Inside the welded 2 mm steel hull of a ground robot, a pair of these ties the wall that carries the centre joint to the rest of the hull. Taking x from the axle toward the joint and z from the ground, the wall is at x = 428 and the floor at z = 252, ending at x = 128, where it folds down into the motors' trough. The trough's side drops 88 mm on a slope 101 mm long, and is welded at both ends to the hull's side walls, 486 mm apart. A battery tray's upturned lip stands at x = 103, from z = 307 to 337. The joint's 10 mm backing plate fills the space between the pair, 138 mm wide. An electronics tray lies above x = 110 to 270, at z = 467. The joint brings in 460 N m of pitching moment, shared by the two. Motor leads cross at about x = 170, z = 300. 200 are needed a year.

Each one takes 230 N m in its own plane, so a flat web on edge is enough: 2 mm S235, laser-cut, which welds to the hull without distorting it much.

It is tallest at the joint wall, from 252 to 462 mm. There it is welded to wall, floor and the edge of the backing plate. From there the top slopes down to the battery tray's lip, which keeps the web's end from swaying.

The moment leaves as two upright forces, one at the joint wall and one at the floor's end, 300 mm apart: 230 N m / 300 mm = 0.77 kN. The wall takes its force in its own plane. So does the 2 mm side of the trough: 0.77 kN upright is 0.88 kN along the slope, with 0.44 kN level in the floor. Each web stands 173 mm from the hull's side wall, so the slope bends by 152 N m / 3,410 mm³ = 45 MPa. The face of the tray's lip, which would bend under a square pull, need not carry any of it.

A 48 mm hole at x = 170, z = 302 passes the motor leads. The web is 112 mm high there, and bending would be 230 N m / 3,480 mm³ = 66 MPa even if the whole moment came that far, without help from the floor. On the same footing the most would be 230 N m / 3,020 mm³ = 76 MPa, at the floor's end, where the web is 95 mm high. A 90 mm hole at x = 343, where the web is 183 mm high, takes out weight.

CAD program (OpenSCAD, mm):

```openscad
// Bay stringer, drawn flat: x runs from the axle away from the joint, so the joint wall is at x = -428, and y is the height above the ground.

$fn = 96;

SHEET = 2;
FLOOR_Z = 252;
TROUGH_X = [78, 128];
BAY_TIP = -428;
STRINGER_TOP = 462;
TRAY_LIP = 30;
BATTERY = [200, 340, 130];
BATTERY_TRAY_Z = 307;

inner = BAY_TIP;
lip = -BATTERY[0] / 2 - 1 - SHEET;
eps = 1;

module hole(place, d) {
    translate([place[0], place[1], -eps])
        cylinder(d = d, h = SHEET + 2 * eps);
}

difference() {
    linear_extrude(SHEET)
        polygon([
            [inner, STRINGER_TOP],
            [inner, FLOOR_Z],
            [-TROUGH_X[1], FLOOR_Z],
            [lip, BATTERY_TRAY_Z - 10],
            [lip, BATTERY_TRAY_Z + TRAY_LIP],
            [inner + 20, STRINGER_TOP]
        ]);
    hole([-170, 302], 48);  // for the motors' cables
    hole([inner + 85, 350], 90);
}
```
